A sprung drive unit slides on upright guide rods that are fixed at the bottom. Your part steadies the upper tip of one rod.

Take the rod's axis as datum. The tip is 15.96 in diameter. To one side stands a steel upright, 19 thick, with its centre 48.5 away and a level top face that the rod passes by. That face has two M8 threads, 20 ahead of the rod and 20 behind. A spring nut ends 15.7 below the face, so stay above it. The rod's tip reaches 29.5 above the face.

When the truck pulls or brakes hard, the tip pushes sideways with about 0.75 kN. The rod's position varies by a few tenths from truck to truck after welding. Yearly need: 600.

The tip needs a close hole, yet its place varies by some tenths. I therefore ream the rod's hole to 16, for 0.04 of play, and give the M8 screws holes of 9. The stay is slipped over the tip, finds its own place within 0.5 mm, and is then tightened.

A flat plate on the upright's top face is enough: 9.53 mm S235, laser-cut and zinc-plated. It is 36 wide at its free end and 46 across the rod's axis, and spreads to 66 at the screws, which are 40 apart. The push of 0.75 kN at 48.5 mm makes 36 N m. Even on a section only 36 wide that is 36,400 / (9.53 x 36² / 6) = 18 MPa, so stiffness and a good seat for the screws decide the size. The foot is 24 wide over the 19 mm upright.

The model, in CadQuery:

```python
"""Rod stay. Holds a guide rod's tip; it is drawn about that rod."""

import cadquery as cq

T10 = 9.53
FORK_W = 173
OVER_FORKS = 600
FORK_X = (OVER_FORKS - FORK_W) / 2
STEER_Y = -310
GUIDE_X = 165
GUIDE_ENDS = 16
STAY_SCREWS = (-330, -290)

reach = FORK_X - GUIDE_X
stay = (
    cq.Workplane("XY")
    .polyline([(-18, -18), (reach - 12, -33), (reach + 12, -33), (reach + 12, 33), (reach - 12, 33), (-18, 18)])
    .close()
    .extrude(T10)
    .edges("|Z and (not <X)")
    .fillet(6)
    .edges("|Z and <X")
    .fillet(12)
    .faces(">Z")
    .workplane(origin=(0, 0, 0))
    .hole(GUIDE_ENDS)
    .pushPoints([(reach, y - STEER_Y) for y in STAY_SCREWS])
    .hole(9)
)

result = stay
```
